A moulded HDPE chemical tank needs a threaded mouth for refilling in the field. The stock screw cap has a 70 x 4 mm thread and a flat rubber seal, 56 mm inside and 70 mm outside, that presses on the mouth's top face. With that face as datum, the tank's flat seat lies 22 mm below; it is 70 mm across, 3 mm thick and has a 50 mm hole. The joint to the tank must be permanent and leak-tight under crop chemicals, and withstand the cap being tightened by hand. Pouring should be as easy as the hole allows. Quantity: 100 a year.

The cap's thread must be accurate enough to seal, and 100 a year don't justify a mould. I turn the neck from HDPE rod, which spin-welds to the HDPE tank without glue or gasket.

Outside it is 70 mm across and 22 mm high, with the thread along the upper 17 mm. A 2.5 mm chamfer starts the cap and leaves a flat ring, from 58 to 65 mm in diameter, for the seal.

Below the seat a 49.5 mm spigot, 3 mm long, centres the neck in the tank's hole while it spins. It has 0.25 mm of play all round, since a spigot as wide as the hole could rub or jam before the weld faces meet. The ring outside the hole, 10 mm wide, is the weld face.

The bore is 58 mm for the first 17 mm, then 46 mm. The wide part makes a funnel and saves weight. The narrower part leaves a 1.75 mm wall in the spigot, and solid material behind the weld.

The model, in CadQuery:

```python
"""Filler neck."""

import cadquery as cq

TANK_WALL = 3
FILLER_D = 70
FILLER_MOUTH = 50
NECK_PLAY = 0.25  # all round the spigot, so that it spins freely in the tank's hole
NECK_H, NECK_THREAD, NECK_EDGE, NECK_BORE, NECK_THROAT = 22, 17, 2.5, 58, 46

neck = (
    cq.Workplane("XY")
    .circle(FILLER_D / 2)
    .extrude(-NECK_H)
    .faces(">Z")
    .edges()
    .chamfer(NECK_EDGE)
    .faces("<Z")
    .workplane()
    .circle(FILLER_MOUTH / 2 - NECK_PLAY)
    .extrude(TANK_WALL)
    .faces(">Z")
    .workplane()
    .cboreHole(NECK_THROAT, NECK_BORE, NECK_THREAD)
)

result = neck
```
